Please design the left outer wall of a foam-insulated refrigerator cabinet. Measure from the cabinet's front face and from its left outside face.

- The wall runs from 92 to 1,789 mm above the floor. The cabinet is 527 mm deep.
- The door's magnetic gasket needs flat steel on the front face. Its magnet lies 18 to 27 mm in from the outside. A plastic strip snaps on to the steel's inner edge, 30 mm in.
- The back panel is 0.6 mm thick. Its outer face is at 527 mm and its edge is 2 mm in from the outside.
- Roof and bottom have 20 mm flanges that lie against your inner face; they will be trimmed to suit your thickness.

Foam fills the space behind the wall, except in the machine bay: deeper than 351 mm and lower than 254 mm. A fixture supports the outside during foaming. Staff wipe it with detergent and ethanol. We need 1,000 a year.

One sheet does three jobs here: outside wall, gasket face and joint to the back. I fold it from 0.6 mm DC01 steel. The foam bonds to it and stiffens it, and the fixture takes the foaming pressure, so thicker sheet would mostly add weight.

The front flange is 30 mm wide. With a 2 mm inside radius, the bend ends 2.6 mm from the outside, so the magnet's 18 to 27 mm band lies wholly on flat metal, 3 mm short of the edge.

The rear flange is 20 mm wide and set 0.6 mm in, so that the back panel laps over it and finishes at 527 mm. It also stiffens the free rear edge in the machine bay, where there is no foam.

At 1,000 a year, laser cutting and two long folds need no special tool. The sheet is spot-welded to its neighbours and powder-coated afterwards, so the coating also covers the welds.

The model, in build123d:

```python
"""Left side.

x = 0 is the middle of the cabinet's width, so the left outside face is x = -300; y = 0 is the cabinet's front face and z = 0 the floor.
"""

from itertools import pairwise
from build123d import *

THIN = 0.6
WIDTH = 600
DEPTH = 527
FACE = 30
LAP = 20
CORNER_R = 2  # inside the long upright bends
Z_BASE = 92
Z_TOP = 1789
X_OUT = WIDTH / 2
SLEEVE_D = 15.9
PORT = (X_OUT, DEPTH - 305, 1650)
X = Vector(1, 0, 0)
CUT = Mode.SUBTRACT


def at(point, way, back=0):
    """A place whose z points along way, so far forward along it from the point, or back if negative."""
    return Plane(Vector(point) + way * back, z_dir=way).location


def holes(points, way, d, reach=5):
    """Round holes that reach so far to both sides of each point."""
    with Locations(*[at(p, way) for p in points]):
        Cylinder(d / 2, 2 * reach, mode=CUT)


def bent(plane, points, t, span, r=None):
    """A bent strip of sheet: the points follow one face, and the metal lies to their left."""
    face = [Vector(p) for p in points]
    left = [(b - a).normalized().rotate(Axis.Z, 90) for a, b in pairwise(face)]
    back = [p + (a + b) * t / (1 + a.dot(b)) for p, a, b in zip(face, left[:1] + left, left + left[-1:])]
    way = Vector(*map(abs, plane.z_dir))
    with BuildPart() as strip:
        with BuildSketch(Plane(way * min(span), plane.x_dir, plane.z_dir)) as section:
            Polygon(*face, *back[::-1], align=None)
            for p, q, (a, b) in zip(face[1:], back[1:], pairwise(left)):
                inner, outer = (q, p) if a.cross(b).Z > 0 else (p, q)
                fillet(section.vertices().sort_by_distance(inner)[0], r or t)
                fillet(section.vertices().sort_by_distance(outer)[0], (r or t) + t)
        extrude(amount=abs(span[1] - span[0]), dir=way)
    return strip.part


hand = -1

with BuildPart() as p:
    add(bent(Plane.XY, [(X_OUT - FACE, 0), (X_OUT, 0), (X_OUT, DEPTH - THIN), (X_OUT - LAP, DEPTH - THIN)], THIN, (Z_BASE, Z_TOP), CORNER_R))
    if hand > 0:
        holes([PORT], X, SLEEVE_D + 0.2)
    else:
        mirror(about=Plane.YZ, mode=Mode.REPLACE)

result = p.part
```
